Design the strap that keeps the forefoot down on the sole of a brace's shoe while the leg swings. It carries no standing load. Work in the strap's own plane, across the foot, with the datum on the middle of the instep.

- A hook tape, 36 mm wide and 2 mm thick, comes over from the other side. Its outer face is 4 mm above the datum at the crown and 52 mm out at the far side, and it ends 40 mm past the crown on your side.
- On your side a webbing anchor stands up from under the sole. Its inner face is 54 mm from the middle and its top edge 27 mm below the datum at the strap's mid-width. That edge slopes 17° across the strap, falling toward the heel. The strap is fixed to that face.

The helper opens it to lay the foot in. Sweat. Two to a brace, left and right alike; 240 a year.

The other half is hook tape, so I cut this strap from loop-faced webbing. The whole underside then grips, and no separate lining has to be sewn on.

It is 38 mm wide, 1 mm past the tape on each side, which keeps the hooks covered where the two lap. Past the strap's tip about 40 mm of hooks stay bare down the far side, where they can catch a trouser leg; a strap cut 30 mm longer would cover most of them. At 2 mm thick it lies on the tape over the instep and just meets the anchor's inner face at the side of the foot.

From the anchor it rises beside the foot, rounds the shoulder and ends 24 mm past the crown. With the tape's 40 mm that gives 64 mm of overlap, about 23 square cm, ample for holding a foot down in the swing.

The lower end reaches 42 mm below the datum, which leaves 15 mm at the anchor for the seam at mid-width, 9 mm at the heel edge and 21 mm at the toe edge; the stitching must follow that slope. Only the lowest 7 mm is drawn flat against the anchor. Above that the curve stands off by up to 2.3 mm, and the stitches draw the soft webbing in. Corners have a 4 mm radius, so they do not lift. It is cut to length and laid over the last to take its curve; turned round, it fits the other foot.

CAD program (FreeCAD, mm):

```python
"""Instep strap."""

import math
import FreeCAD as App
import Part
from FreeCAD import Vector

width, half, drop = 38, 50, 42
shoulder, crown = 6, 4
shoulder_r, crown_r = 35, 90
lap = 24
FOOT_STRAP_T = 2
CORNER = 4

# The course rises over two shoulders and a crown, joined by straight slopes
slope = math.atan2(crown + shoulder, half)
shoulder_tangent = shoulder_r * math.tan((math.pi / 2 - slope) / 2)
crown_tangent = crown_r * math.tan(slope)
straight = math.hypot(half, crown + shoulder) - shoulder_tangent - crown_tangent

right_centre = Vector(half - shoulder_r, -shoulder - shoulder_tangent, 0)
left_centre = Vector(-half + shoulder_r, -shoulder - shoulder_tangent, 0)
crown_centre = Vector(0, crown - crown_r / math.cos(slope), 0)

# The strap, which is loop-faced, comes up from -X and ends past the crown, on the +X shoulder
right_slope = math.pi / 2 - slope
left_slope = math.pi / 2 + slope
start = right_slope - (lap - crown_r * slope - straight) / shoulder_r


def spot(centre, radius, angle):
    return centre + Vector(math.cos(angle), math.sin(angle), 0) * radius


def arc(centre, radius, a, b):
    return Part.Arc(*(spot(centre, radius, t) for t in (a, (a + b) / 2, b))).toShape()


def line(a, b):
    return Part.LineSegment(a, b).toShape()


def side_line(lift):
    """One long side of the strap seen on edge, at lift outside the course."""
    r, c = shoulder_r + lift, crown_r + lift
    return [
        arc(right_centre, r, start, right_slope),
        line(spot(right_centre, r, right_slope), spot(crown_centre, c, right_slope)),
        arc(crown_centre, c, right_slope, left_slope),
        line(spot(crown_centre, c, left_slope), spot(left_centre, r, left_slope)),
        arc(left_centre, r, left_slope, math.pi),
        line(spot(left_centre, r, math.pi), Vector(-half - lift, -drop, 0)),
    ]


def end_edges(edges, middle):
    """The two short edges at one end of a strip."""
    return [
        e for e in edges
        if math.hypot(e.CenterOfMass.x - middle.x, e.CenterOfMass.y - middle.y) < 0.01
        and e.Length < FOOT_STRAP_T + 0.5
    ]


# The strap lies on top of the hook tape
inner, outer = FOOT_STRAP_T, 2 * FOOT_STRAP_T
start_line = line(spot(right_centre, shoulder_r + inner, start), spot(right_centre, shoulder_r + outer, start))
end_line = line(Vector(-half - inner, -drop, 0), Vector(-half - outer, -drop, 0))

plan = Part.Face(Part.Wire(side_line(inner) + [end_line] + side_line(outer)[::-1] + [start_line]))
plan.translate(Vector(0, 0, -width / 2))
part = plan.extrude(Vector(0, 0, width))

for middle in (start_line.CenterOfMass, end_line.CenterOfMass):
    part = part.makeFillet(CORNER, end_edges(part.Edges, middle))

result = part
Part.show(result)
```
